On a delivery robot, a scanning lidar and a Wi-Fi antenna look out over the body's cover. This part holds both, so that the cover can be lifted off without touching a lead.

Datum: the lidar's centre; z = 0 on top of four spacers; mm.

- Spacers: M3 threads at (±47, ±26).
- Lidar: 77 square, 190 g, screwed from below, M3 at (±29, ±29). Its lead leaves downward at the centre.
- Antenna: 36 across, 35 g, with an M12 stud at (-72, 8).
- The cover's underside lies at z = 5, open only over lidar and antenna.
- Frame posts limit x to ±92 at y = -24.
- The lidar must stand level. Indoors; 200 a year.

Only 5 mm lies between spacers and cover, and screw heads need part of it. A flat plate of 2 mm with M3 button heads comes to 3.65 mm, so the cover still drops over it freely.

The load is 225 g, so 5052 aluminium is stiff enough, and a laser-cut blank without bends stays as flat as the sheet. That keeps the lidar level. Black anodising protects it.

The outline is 141 x 74 mm with 6 mm corners. It runs further to the left, to x = -88, to take the antenna beside the lidar and still miss the frame post by 4 mm. The antenna's rim clears the nearest spacer screw's head by about 10 mm.

Holes are 3.4 mm for all M3 screws and 12.5 mm for the antenna's stud. A 16 mm hole in the middle lets the lidar's lead go straight down.

The part in FreeCAD (millimetres):

```python
"""Lidar plate."""

import FreeCAD as App
import Part
from FreeCAD import Vector

CLEAR = {3: 3.4, 4: 4.5, 5: 5.5, 6: 6.6, 8: 9}  # ISO 273 medium


def four(x, y, cx=0, cy=0):
    return [(cx + i * x, cy + j * y) for j in (-1, 1) for i in (-1, 1)]


SHEET_T = 2
LIDAR_Y = -111
LIDAR_SCREWS = four(29, 29)
LIDAR_PLATE, LIDAR_SPACERS, LIDAR_PORT = (106, 74), four(47, 26), 16
ANTENNA_WING = 35
ANTENNA_AT = (-72, -103)
ANTENNA_HOLE = 12.5


def shifted(points, at):
    return [(x + at[0], y + at[1]) for x, y in points]


def holes(points, d):
    """Cylinders through the sheet, to cut."""
    return [Part.makeCylinder(d / 2, SHEET_T + 2, Vector(x, y, -1)) for x, y in points]


# the antenna stands on it too, so that no lead holds the mid cover
piece = Part.makeBox(
    LIDAR_PLATE[0] + ANTENNA_WING,
    LIDAR_PLATE[1],
    SHEET_T,
    Vector(-LIDAR_PLATE[0] / 2 - ANTENNA_WING, -LIDAR_PLATE[1] / 2, 0),
)
corners = [e for e in piece.Edges if e.BoundBox.ZLength > SHEET_T / 2]
piece = piece.makeFillet(6, corners)
piece = piece.cut(
    holes(LIDAR_SCREWS + LIDAR_SPACERS, CLEAR[3])
    + holes([(0, 0)], LIDAR_PORT)
    + holes(shifted([ANTENNA_AT], (0, -LIDAR_Y)), ANTENNA_HOLE)
)

result = piece
Part.show(result)
```
